Seal the joint between a drone's lid and its body, against rain and washing spray (IP55). The lid comes off for service.

Take the middle of the joint as datum, x across, y rearward. The lid has a recess of 120.6 x 203.8 mm, 2 mm deep, with 3.3 mm corners. The body offers a flat land, 124 x 207.2 mm outside and 7.5 mm wide. Four 2.9 mm screws pass through the joint at x ±55, y -88.9 and 41.1; round each, the body has a boss of 9 mm and the lid one of 10 mm. When the screws are tight, lid and body touch outside the recess, so 2 mm is all the height left. The screws are small and hold in plastic, so the seal must press softly. 100 a year.

Soft closed-cell foam suits small screws in plastic: it seals at low pressure and takes up no water. I cut it by laser from 3 mm self-adhesive sheet, which needs no tool and stays on the lid when that is lifted off.

The 2 mm recess squeezes 3 mm by a third. The strip is 4 mm wide and 120 x 203.2 mm outside, which leaves 0.3 mm to the recess's wall.

The screws stand at x = ±55, right at the strip's inner edge at x = ±56. A plain frame would leave them as leaks, so the strip widens there into 9 mm eyes with 3.3 mm holes. Each eye matches the body's boss and keeps at least 2.85 mm of foam round its screw.

The model, in CadQuery:

```python
"""Cover gasket. It goes round the cover's screws."""

import cadquery as cq

BODY_HALF = 62
SEAM = -131
GASKET_T = 3
GASKET_W = 4
RIM_REAR = 76.5
RIM_LIP = 2
COVER_SCREWS = [(x, y) for x in (-55, 55) for y in (-116, 14)]

RIM_Y, RIM_L = (SEAM + 0.3 + RIM_REAR) / 2, RIM_REAR - SEAM - 0.3


def gasket(w, h, r):
    """Self-adhesive, round an opening of w x h; drawn free, and so into the face that squeezes it"""
    opening = cq.Workplane("XY").rect(w, h).extrude(GASKET_T).edges("|Z").fillet(r)
    return (
        cq.Workplane("XY")
        .rect(w + 2 * GASKET_W, h + 2 * GASKET_W)
        .extrude(GASKET_T)
        .edges("|Z")
        .fillet(r + GASKET_W)
        .cut(opening)
    )


screws = [(x, y - RIM_Y) for x, y in COVER_SCREWS]
strip = gasket(2 * (BODY_HALF - RIM_LIP - GASKET_W), RIM_L - 2 * (RIM_LIP + GASKET_W), 1)
strip = strip.union(cq.Workplane("XY").pushPoints(screws).circle(4.5).extrude(GASKET_T))
strip = strip.cut(cq.Workplane("XY").pushPoints(screws).circle(3.3 / 2).extrude(GASKET_T))

result = strip
```
